- Visible cover of a card reader's round stand. It also widens the stance beyond the weight inside.
- Datum: centre of its underside, y to the rear, z up, mm.
- Weight: steel disc Ø86 x 4, flush with the underside. Countersunk 3 x 12 screws come up through it at (±35, ±14), their tips at z 12.2.
- On the disc, a flange of 60 x 36 centred at y 15, up to z 8; screw heads at (±25, 2) and (±25, 28) up to z 10.9.
- A neck rises from the flange, leaning 18° forwards. Where it leaves the cover, near z 15, it is 39.2 x 17.7 in plan, centred at y 13.8. The cover goes on over the neck.
- A rubber disc, Ø94, is stuck under everything.
- Footprint: 105 across at most.
- Load: about 10 N on one edge when the reader is tapped.
- 20,000 a year.

The steel does the heavy work, so this can be a thin ABS moulding with 2.2 mm walls. It is 94.5 mm across, which backs the rubber right out to its edge, and 16 mm high, which clears the screw heads.

It drops over the neck through an opening of 40 x 19.5 mm. That leaves 0.4 mm at the sides, and the extra length allows for the neck's lean through the wall.

Four 6.2 mm bosses reach down to the disc. The screws bite about 8 mm into their 2.4 mm pilot holes, which end 0.8 mm beyond the screw tips and about 1.5 mm below the top surface. Four ribs, 1.3 mm thick, bear on the disc's edge between the bosses and hold it down.

The outer wall has 1.3 degrees of draft, and a bevel leads into a slightly domed top. Everything draws straight up and down, so the mould needs no slides.

CAD program (OpenSCAD, mm):

```openscad
// Base. Here z 0 is the counter, under 1 mm of rubber; the underside, the brief's datum, lies at z 1.

$fn = 96;

DRAFT = 0.6;
RIB = 1.3;
BIG_PILOT = 2.4;
BIG_BOSS = 6.2;
COVER_SCREW_L = 12;
PIVOT = [0, -6, 76.5];
NECK_LEAN = 18;
NECK_OPENING = [40, 19.5];
BASE_D = 94.5;
BASE_RIM = 1;
BASE_SIDE = 13;
BASE_BEVEL = 2;
BASE_TOP = 17;
STAND_WALL = 2.2;
BALLAST_D = 86;
BALLAST_T = 4;
FLANGE_Z = BASE_RIM + BALLAST_T;
COVER_SCREWS = [for (y = [14, -14], x = [-35, 35]) [x, y]];
CROWN_STEPS = 12;
EPS = 0.01;

// Round bosses or their holes, narrowing from z_from to z_to.
module posts(places, d, z_from, z_to) {
    h = abs(z_to - z_from);
    for (p = places)
        translate([p[0], p[1], z_from])
            mirror([0, 0, z_to < z_from ? 1 : 0])
                cylinder(h = h, r1 = d / 2, r2 = d / 2 - h * tan(DRAFT));
}

module base_hull(inset, below = 0) {
    r = BASE_D / 2 - inset;
    shoulder = r - BASE_SIDE * tan(2 * DRAFT);
    slip = inset * tan(22.5);
    rim = [shoulder - BASE_BEVEL + inset - slip, BASE_SIDE + BASE_BEVEL - inset];
    top = BASE_TOP - inset;
    // the crown is level at the axis
    half = atan2(top - rim[1], rim[0]);
    crown_r = rim[0] / sin(2 * half);
    crown = [
        for (i = [0 : CROWN_STEPS])
            let (a = 2 * half * (1 - i / CROWN_STEPS))
            [crown_r * sin(a), top - crown_r * (1 - cos(a))]
    ];
    rotate_extrude($fn = 180)
        polygon(concat(
            [
                [0, BASE_RIM - below],
                [r, BASE_RIM - below],
                [shoulder, BASE_SIDE - slip]
            ],
            crown
        ));
}

opening_y = PIVOT[1] + (PIVOT[2] - BASE_TOP + 1.5) * tan(NECK_LEAN);

// ribs that hold the ballast down
module ribs() {
    h = BASE_TOP - FLANGE_Z;
    slope = 2 * h * tan(DRAFT);
    for (a = [0 : 90 : 270])
        rotate(a)
            translate([BALLAST_D / 2, 0, BASE_TOP])
                mirror([0, 0, 1])
                    linear_extrude(height = h, scale = [1 - slope / 10, 1 - slope / RIB])
                        square([10, RIB], center = true);
}

module room() {
    difference() {
        base_hull(STAND_WALL, below = EPS);
        posts(COVER_SCREWS, BIG_BOSS, BASE_TOP, FLANGE_Z);
        ribs();
    }
}

// the neck passes through from below
module neck() {
    translate([0, opening_y, BASE_SIDE])
        linear_extrude(height = BASE_TOP - BASE_SIDE + EPS)
            offset(r = 1.2)
                offset(delta = -1.2)
                    square(NECK_OPENING, center = true);
}

module base() {
    difference() {
        base_hull(0);
        room();
        neck();
        posts(COVER_SCREWS, BIG_PILOT, FLANGE_Z - EPS, BASE_RIM + COVER_SCREW_L + 1);
    }
}

base();
```
